Design the still half of some hair thinning shears: plain blade, shank and finger ring. Pivot axis at (0, 0), shear plane z = 0, blade toward −x, edge toward +y, your blade above z = 0.

- Pivot screw: 3.96 mm shoulder; 6.3 mm head, underside at z = 2.0, over 0.5 mm of washer (6.5 mm wide) and spring.
- Comb half: lies below z = 0 to x = 19.9. Shut, its tooth tips pass (−9.4, −3), (−41, −1.5), (−75, 0.5); its slots end near y = 2.9, 4.1, 3.8 at x = −9, −40, −70. Leave 1.5 mm of slot open.
- Grommet: eye 21.8 x 18.6 mm, 5.2 mm thick, centre (66.4, 1.3), long axis −11°.
- Finger rest: M2.5 stud, 3.2 mm collar, seat (79.9, 2.4), pointing +8°.
- Stop: 5.2 mm soft ball at (60.6, −12.9).

Loads: 91 N at the ring, 670 N at the pivot. Wet salon use; 20,000 yearly.

The half needs a lasting edge in a wet salon, and a ring thick enough to hold an M2.5 stud. It is drop forged in high-carbon stainless 420C, machined soft, then hardened, polished and ground.

Shank and ring are 5.2 mm thick. The blade keeps only the upper 2.6 mm, thinning to 1.5 mm at the tip. A coved step starts at x = 20.5, just clear of the comb half. At 91 N the shank sees about 350 MPa, well below yield.

The recess is 6.6 mm wide with its floor at z = 1.5, which leaves room for washer and spring under the head. The 4.0 mm bore gives the shoulder 0.04 mm of play.

The edge curves from y = 0.1 at the heel to 1.9 at the tip, so at least 1.8 mm of each slot stays open along its middle, though the cove at the heel closes the first toward its heel flank. A 30 degree bevel is honed to 45 degrees for strength. The hollow inner face rubs only at the edge line and behind the pivot. A boss beside the ring meets the stop.

The model, in FreeCAD:

```python
"""Finger half."""

from math import degrees, radians, sin, cos, sqrt, tan
import FreeCAD as App
import Part
from FreeCAD import Vector

HALF = 2.6  # thickness of a blade at the pivot; shanks and rings have twice that
TIP_THICK, TAPER_FROM = 1.5, -5
DRAFT = 5  # of the forging's walls
ROUND = 1.1
BLANK_END = -73.6  # the forging's end, before the tip is cut
TIP_X, TIP_Y, TIP_R = -72.2, 1.7, 9  # both tips end on this one arc
BEVEL = 30  # the wide bevel
PLUNGE_R, STEP_R = 3, 4  # coves at the heel of the plain bevel, and from inner face to shank
HOLLOW_R, HOLLOW_DEEP, RIDE_LINE, RIDE_X = 50, 0.25, 0.5, 7  # hollow ground inner face, and the flats that it leaves at the edge and behind the pivot
RUN_OUT_R = 1  # the hollow ends in the wheel's rounded corner
SET = 0.12  # each inner face bows back by this between ride and tip; ground in, where the trade bends it by hand
EYE_SIDE_R, EYE_END_R, EYE_SHIFT = 12.3, 8.4, 3  # the metal's opening, under the insert
RING_WALL, NECK_R = 3, 14
FINGER_RING = App.Placement(Vector(66.4, 1.3, 0), App.Rotation(-11, 0, 0))
REST_ANGLE = 19
FINGER_OUTLINE = [(66, -10.8, 0), (57.6, -10.1, 3), (51.1, 1.5, 13), (22.8, -0.2, 20), (11.4, -6.1, 6), (-43, -5.8, 300),
                  (BLANK_END, -2.3, 1.3), (BLANK_END, 2.9, 1.3), (-8.4, 1, 1.5), (-7.5, 6.2, 1.3), (26, 4, 200), (58, 4.4, 0)]
PLAIN_EDGE = [(-7.8, 0.1), (-41, 1.4), (-75, 1.9)]  # the edge on the shear plane: an arc, from the heel to past the tip
EDGE_ANGLE, EDGE_BACK = 45, 0.25  # the honed edge, and how far it takes the bevel's foot back
FINGER_STEP = 20.5  # foot of the step from inner face to shank: distance from the pivot
RECESS_D = 6.6
RECESS_DEEP = 1.1
PIVOT_D = 4
STUD_M = 2.5
FLAT_DEEP = 0.2
RUN_OUT = 0.9
MOUTH_D = 2.8
SET_ARC = [(RIDE_X, 0), ((RIDE_X + BLANK_END) / 2, SET), (BLANK_END, 0)]
HOLLOW_HALF = sqrt(HOLLOW_R**2 - (HOLLOW_R - HOLLOW_DEEP) ** 2)
EYE_END_X = sqrt((EYE_SIDE_R - EYE_END_R) ** 2 - EYE_SHIFT**2)
REST_SEAT = (
    FINGER_RING
    * App.Placement(Vector(EYE_END_X, 0, 0), App.Rotation(REST_ANGLE, 0, 0))
    * App.Placement(Vector(EYE_END_R + RING_WALL - FLAT_DEEP, 0, 0), App.Rotation(0, 90, 0))
)
DRILL_POINT = 118
FAR = 20  # how far a cut runs past the metal
UP = Vector(0, 0, 1)


def set_at(x):
    """How far an inner face lies back from the shear plane."""
    middle = SET_ARC[1][0]
    radius = ((RIDE_X - middle) ** 2 + SET**2) / 2 / SET
    return SET - radius + sqrt(radius**2 - (x - middle) ** 2)


def arc(start, end, centre):
    """The short way round a centre, from start to end."""
    towards = ((start + end) * 0.5 - centre).normalize()
    return Part.Arc(start, centre + towards * (start - centre).Length, end).toShape()


def oval(ring, grow=0):
    """A ring's eye, grown all round: the joints of its four arcs, counterclockwise, and the arcs' centres."""
    side, end = EYE_SIDE_R + grow, EYE_END_R + grow
    # where the side arcs run into the end arcs
    x = EYE_END_X * side / (side - end)
    y = EYE_SHIFT * side / (side - end) - EYE_SHIFT
    joints = [Vector(x, y, 0), Vector(-x, y, 0), Vector(-x, -y, 0), Vector(x, -y, 0)]
    centres = [Vector(0, -EYE_SHIFT, 0), Vector(-EYE_END_X, 0, 0), Vector(0, EYE_SHIFT, 0), Vector(EYE_END_X, 0, 0)]
    return [ring.multVec(p) for p in joints], [ring.multVec(p) for p in centres]


def neck(inside, outside, centre, radius):
    """The fillet from a side of the bar to an arc of the ring: its end on the bar, its end on the ring, its centre."""
    along = (outside - inside).normalize()
    foot = inside + along * (centre - inside).dot(along)
    away = (foot - centre).normalize()
    high = (foot - centre).Length + NECK_R
    middle = centre + away * high + along * sqrt((radius + NECK_R) ** 2 - high**2)
    return middle - away * NECK_R, centre + (middle - centre) * (radius / (radius + NECK_R)), middle


def outline(corners, ring):
    """The plan of a half: bar and ring with filleted necks, and the eye. Both loops have the metal on their right."""
    points = [Vector(x, y, 0) for x, y, _ in corners]
    joints, centres = oval(ring, RING_WALL)
    low_bar, low_ring, low_centre = neck(points[0], points[1], centres[2], EYE_SIDE_R + RING_WALL)
    top_bar, top_ring, top_centre = neck(points[-1], points[-2], centres[1], EYE_END_R + RING_WALL)

    outer = [arc(low_ring, low_bar, low_centre)]
    last = low_bar
    for i in range(1, len(points) - 1):
        corner, radius = points[i], corners[i][2]
        back = (points[i - 1] - corner).normalize()
        ahead = (points[i + 1] - corner).normalize()
        angle = back.getAngle(ahead) / 2
        start = corner + back * (radius / tan(angle))
        end = corner + ahead * (radius / tan(angle))
        centre = corner + (back + ahead).normalize() * (radius / sin(angle))
        outer += [Part.makeLine(last, start), arc(start, end, centre)]
        last = end
    outer += [
        Part.makeLine(last, top_bar),
        arc(top_bar, top_ring, top_centre),
        arc(top_ring, joints[1], centres[1]),
        arc(joints[1], joints[0], centres[0]),
        arc(joints[0], joints[3], centres[3]),
        arc(joints[3], low_ring, centres[2]),
    ]

    joints, centres = oval(ring)
    eye = [arc(joints[i], joints[(i + 1) % 4], centres[i]) for i in range(4)]
    return [outer, eye]


def wall(edge, rise):
    """The wall on one edge of a plan, leaning into the metal."""
    inset = HALF * tan(radians(DRAFT))
    start, end = edge.valueAt(edge.FirstParameter), edge.valueAt(edge.LastParameter)
    inward = edge.tangentAt(edge.FirstParameter).cross(UP)
    side = Part.makeLine(start, start + inward * inset + UP * rise)
    curve = edge.Curve
    if isinstance(curve, Part.Circle):
        return side.revolve(curve.Center, curve.Axis, degrees(edge.Length / curve.Radius))
    return side.extrude(end - start)


def drafted(plan):
    """A plan raised to both sides of the parting, with draft."""
    faces = []
    for rise in (HALF, -HALF):
        rims = []
        for loop in plan:
            walls = [wall(edge, rise) for edge in loop]
            rims.append(Part.Wire([max(w.Edges, key=lambda e: abs(e.CenterOfMass.z)) for w in walls]))
            faces += walls
        faces += Part.makeFace(rims, "Part::FaceMakerBullseye").Faces
    skin = Part.makeCompound(faces)
    skin.sewShape()
    return Part.makeSolid(skin.Shells[0])


def slab(curve, corners, reach):
    """A profile of one arc and straight lines, given in x and z, extruded by reach to both sides."""
    bend = [Vector(x, -reach, z) for x, z in curve]
    rest = [Vector(x, -reach, z) for x, z in corners]
    lines = Part.makePolygon([bend[2], *rest, bend[0]])
    profile = Part.Wire([Part.Arc(*bend).toShape(), *lines.Edges])
    return Part.Face(profile).extrude(Vector(0, 2 * reach, 0))


def forging(corners, ring):
    """A half at full thickness: outline, eye, draft, taper of the blade and rounded edges."""
    run, drop = TAPER_FROM - BLANK_END, HALF - TIP_THICK
    radius = (run**2 + drop**2) / 2 / drop
    taper = slab(
        [
            (TAPER_FROM, HALF),
            (TAPER_FROM - run / 2, HALF - radius + sqrt(radius**2 - run**2 / 4)),
            (BLANK_END, TIP_THICK),
        ],
        [(BLANK_END, FAR), (TAPER_FROM, FAR)],
        FAR,
    )
    blank = drafted(outline(corners, ring)).cut(taper)
    # round the edges where the flats meet the drafted walls, not the line where the taper starts
    flats = [f for f in blank.Faces if abs(f.normalAt(*f.Surface.parameter(f.CenterOfMass)).z) > 0.9]
    edges = [e for f in flats for e in f.Edges if abs(e.CenterOfMass.x - TAPER_FROM) > 0.01]
    return blank.makeFillet(ROUND, edges)


def lap(foot):
    """What is taken from under the inner face, up to the coved step of the shank."""
    far_end = foot + STEP_R - 6 * FAR
    turn = radians(45)
    return slab(
        [(foot, 0), (foot + STEP_R * sin(turn), STEP_R * cos(turn) - STEP_R), (foot + STEP_R, -STEP_R)],
        [(foot + STEP_R, -FAR), (far_end, -FAR), (far_end, 0)],
        3 * FAR,
    )


def across(path):
    """An upright placement across the start of a path."""
    along = path.tangentAt(path.FirstParameter)
    level = UP.cross(along)
    return App.Placement(path.valueAt(path.FirstParameter), App.Rotation(level, along.cross(level), along, "ZXY"))


def sweep(profile, path):
    """A profile, drawn around the origin, swept along a path."""
    profile.Placement = across(path)
    return Part.Wire([path]).makePipeShell([profile], True, False, 1)


def hollow_centre(edge, x):
    """The hollow's centre of curvature at x: it runs along the edge and follows the set."""
    heel = Vector(*edge[0], 0)
    along = (Vector(*edge[-1], 0) - heel).normalize()
    inward = RIDE_LINE + HOLLOW_HALF
    return (
        heel
        + along * ((x - heel.x) / along.x)
        + Vector(-along.y, along.x, 0) * inward
        + UP * (set_at(x) + HOLLOW_DEEP - HOLLOW_R)
    )


def hollow(edge):
    """What is taken from an inner face, so that only the ride and the line along the edge rub."""
    path = Part.Arc(*[hollow_centre(edge, x) for x in (RIDE_X + RUN_OUT_R, TAPER_FROM, BLANK_END - FAR)]).toShape()
    wheel = sweep(Part.Wire([Part.makeCircle(HOLLOW_R)]), path)
    end = max(wheel.Faces, key=lambda f: f.CenterOfMass.x)
    return wheel.makeFillet(RUN_OUT_R, end.Edges)


def bevel_foot(edge, back):
    """Where the wide bevel would meet the shear plane."""
    return [(x, y + back) for x, y in edge]


def bevel(edge, angle, plunge):
    """What is ground from the outer face; it runs out in a cove at the heel."""
    path = Part.Arc(*[Vector(x, y, 0) for x, y in edge]).toShape()
    reach = 3 * HALF
    rise = reach * tan(radians(angle))
    corners = [(-reach, -rise), (reach, rise), (reach, FAR), (-reach, FAR), (-reach, -rise)]
    ground = sweep(Part.makePolygon([Vector(x, y, 0) for x, y in corners]), path)
    heel = max(ground.Faces, key=lambda f: f.CenterOfMass.x)
    return ground.makeFillet(plunge, [min(heel.Edges, key=lambda e: e.CenterOfMass.z)])


def drilled(diameter, depth):
    """A blind hole down from z = 0, with the drill's point."""
    point = diameter / 2 / tan(radians(DRILL_POINT / 2))
    corners = [(0, 0), (0, -depth - point), (diameter / 2, -depth), (diameter / 2, 0), (0, 0)]
    profile = Part.Face(Part.makePolygon([Vector(x, 0, z) for x, z in corners]))
    return profile.revolve(Vector(0, 0, 0), UP, 360)


def stud_hole():
    """Flat, mouth and thread, through a ring's wall."""
    flat = Part.makeBox(FAR / 2, FAR / 2, RING_WALL, Vector(-FAR / 4, -FAR / 4, 0))
    thread = Part.makeCylinder(STUD_M / 2, 3 * RING_WALL, Vector(0, 0, -1.5 * RING_WALL))
    return flat.fuse(drilled(MOUTH_D, RUN_OUT)).fuse(thread)


# inner face, with its set
bow = slab(SET_ARC, [(BLANK_END, -HALF), (RIDE_X, -HALF)], FAR)

tip = Part.makeBox(FAR, FAR, 2 * HALF, Vector(TIP_X + TIP_R / 2 - FAR, TIP_Y - FAR / 2, -HALF)).cut(
    Part.makeCylinder(TIP_R, 2 * HALF, Vector(TIP_X + TIP_R, TIP_Y, -HALF))
)

half = (
    forging(FINGER_OUTLINE, FINGER_RING)
    .cut(lap(FINGER_STEP))
    .cut(bow)
    .cut(hollow(PLAIN_EDGE))
    .cut(bevel(bevel_foot(PLAIN_EDGE, EDGE_BACK), BEVEL, PLUNGE_R))
    .cut(bevel(PLAIN_EDGE, EDGE_ANGLE, PLUNGE_R))
    .cut(tip)
)

# pivot hole and its recess
half = half.cut(Part.makeCylinder(RECESS_D / 2, RECESS_DEEP, Vector(0, 0, HALF - RECESS_DEEP)))
half = half.cut(Part.makeCylinder(PIVOT_D / 2, 2 * HALF, Vector(0, 0, -HALF)))

stud = stud_hole()
stud.Placement = REST_SEAT
result = half.cut(stud)
Part.show(result)
```
